- Central pinion of a 5:1 planetary gearhead: takes the motor's torque and drives three planets.
- Datum: the planets' front faces, z = 0, rearward positive.
- Planets: 36 straight teeth, module 0.5, 20°, 15 mm wide, centres 15 mm off the axis.
- Driving shaft: steel, 17 mm outside, its front face at z = 16, with a 10 mm bore 12 mm deep.
- Room: an 18 mm bore in the carrier, starting at z = -1.3.
- 13.2 N·m peak, reversing, at up to 6000 rpm, in oil.
- Lost motion in the joint to the shaft isn't allowed.
- Make 3,000 a year.

The centre distance gives 2 × 15/0.5 - 36 = 24 teeth. Each mesh carries 13.2/(3 × 0.006) = 733 N, which puts about 1,230 N/mm² on the flanks. That needs a hard case on a tough core, so the gear is hobbed in 16MnCr5 and carburised. A vibratory bowl then smooths the flanks.

The toothed part is 16.5 mm wide. It overlaps the planets by 0.5 mm in front and 1 mm behind, so they always bear over their full width.

A shank 11 mm long joins it to the shaft. At 10.03 mm it lies below the 10.75 mm tooth roots, so the hob runs out freely. Pressed in with 0.03 mm interference, it holds about 28 N·m at a friction of 0.1, with no key and no play. A groove at the shoulder gives the grinding wheel its run-out.

CAD program (FreeCAD, mm):

```python
"""Sun gear, z = 0 on its own front face, 0.5 ahead of the planets' front faces."""

import math
import FreeCAD as App
import Part
from FreeCAD import Vector

PRESS = 0.03
RELIEF_W, RELIEF = 1.5, 0.4  # wheel run-out at ground shoulders: width, and depth on the diameter
MODULE, PRESSURE_ANGLE = 0.5, 20
SUN_TEETH = 24
GEAR_W = 15
SUN_W, SUN_SHANK_D, SUN_SHANK_L = GEAR_W + 1.5, 10, 11
SUN_TIP_D = MODULE * (SUN_TEETH + 2)
SUN_OUTSIDE = [(SUN_TIP_D - 0.8, 0), (SUN_TIP_D, 0.4), (SUN_TIP_D, SUN_W),
               (SUN_SHANK_D - RELIEF, SUN_W), (SUN_SHANK_D - RELIEF, SUN_W + RELIEF_W),
               (SUN_SHANK_D + PRESS, SUN_W + RELIEF_W),
               (SUN_SHANK_D + PRESS, SUN_W + SUN_SHANK_L - 0.8), (SUN_SHANK_D - 0.6, SUN_W + SUN_SHANK_L)]


def polar(r, angle):
    return Vector(r * math.cos(math.radians(angle)), r * math.sin(math.radians(angle)), 0)


def section(outside):
    """The half section between a contour and the axis."""
    contour = outside + [(0, outside[-1][1]), (0, outside[0][1])]
    points = [Vector(d / 2, 0, z) for d, z in contour]
    return Part.Face(Part.makePolygon(points + points[:1]))


def tooth_flanks(teeth, root_d, tip_d):
    """Foot, middle and head of each involute flank, anticlockwise; the first tooth stands on +x."""
    base_r = MODULE * teeth / 2 * math.cos(math.radians(PRESSURE_ANGLE))

    def involute(a):
        return math.tan(a) - a

    def half(r):
        return math.degrees(math.pi / 2 / teeth + involute(math.radians(PRESSURE_ANGLE))
                            - involute(math.acos(min(base_r / r, 1))))

    radii = (root_d / 2, MODULE * teeth / 2, tip_d / 2)
    return [[polar(r, 360 * k / teeth + side * half(r)) for r in radii[::-side]]
            for k in range(teeth) for side in (-1, 1)]


def toothed(flanks, root_d):
    """Each gap is rounded down to root_d, as a hob leaves it."""
    edges = []
    for k, (flank, following) in enumerate(zip(flanks, flanks[1:] + flanks[:1])):
        edges.append(Part.Arc(*flank).toShape())
        if k % 2:
            bottom = (flank[-1] + following[0]).normalize() * (root_d / 2)
            edges.append(Part.Arc(flank[-1], bottom, following[0]).toShape())
        else:
            edges.append(Part.LineSegment(flank[-1], following[0]).toShape())
    return Part.Face(Part.Wire(edges))


def hobbed(teeth):
    return toothed(tooth_flanks(teeth, MODULE * (teeth - 1.9), MODULE * (teeth + 2.2)), MODULE * (teeth - 2.5))


blank = section(SUN_OUTSIDE).revolve(Vector(0, 0, 0), Vector(0, 0, 1), 360)
blank.rotate(Vector(0, 0, 0), Vector(0, 0, 1), 180 / SUN_TEETH)  # seam in a tooth gap, so no tip is split
sun = hobbed(SUN_TEETH).extrude(Vector(0, 0, SUN_W + SUN_SHANK_L)).common(blank)

result = sun
Part.show(result)
```
